Design the target that trips an end-of-travel switch on a linear axis.

The switch is inductive. It senses steel up to 5 mm away and should run with a gap of 3 mm. Its face passes 11 mm above the surface that carries the target. That surface has two M4 threads, 16 mm apart along the travel. At the end of the normal stroke, the point midway between them is still 17 mm ahead of the switch's eye.

The switch must trip 2 mm past the stroke. It must then stay tripped while the axis runs on to a polyurethane buffer, which it meets 10 mm past the stroke, and squeezes it by 20 mm. Nothing may stand up into the switch's path.

There is no load except passing vibration; expect oil mist. Each machine has four, so 1200 a year.

An inductive switch needs steel, and the gap fixes the height: 11 - 3 = 8 mm. The length follows from the travel. The leading edge must lie 15 mm from the middle of the screws to trip at 2 mm. With 30 mm overall, the far edge lies 32 mm past the stroke, so the eye still sees steel when the buffer is squeezed at 30 mm.

That makes a block of 30 x 12 x 8 mm, sawn from mild steel flat bar. Two holes at 16 mm are countersunk for M4 screws, whose heads then lie flush and cannot touch the switch. A jig places the holes, since their distance from the edge sets the trip point.

Tumbling takes off the saw burrs, and zinc plating keeps rust away in the oil mist. The block is symmetrical, so it cannot be fitted the wrong way round.

The part in build123d (millimetres):

```python
"""End dog."""

from itertools import product as combinations
from build123d import *

def both(half, middle=0):
    return [middle - half, middle + half]


def grid(*values):
    """Every point with these x, y and z; each is a number or a list."""
    return [Vector(*p) for p in combinations(*(v if isinstance(v, (list, tuple)) else [v] for v in values))]


DOG_L = 30
DOG_W = 12
DOG_H = 8
CLEARANCE = {3: 3.4, 4: 4.5, 5: 5.5, 6: 6.6, 8: 9, 10: 11}
DOG_HOLES = both(8)


def block(x, y, z, mode=Mode.ADD):
    """A box between pairs of limits."""
    with Locations((sum(x) / 2, sum(y) / 2, sum(z) / 2)):
        Box(abs(x[1] - x[0]), abs(y[1] - y[0]), abs(z[1] - z[0]), mode=mode)


height = DOG_H

with BuildPart() as piece:
    block(both(DOG_L / 2), both(DOG_W / 2), (0, height))
    with Locations(*grid(DOG_HOLES, 0, height)):
        CounterSinkHole(CLEARANCE[4] / 2, 4.53, counter_sink_angle=90)

result = piece.part
```
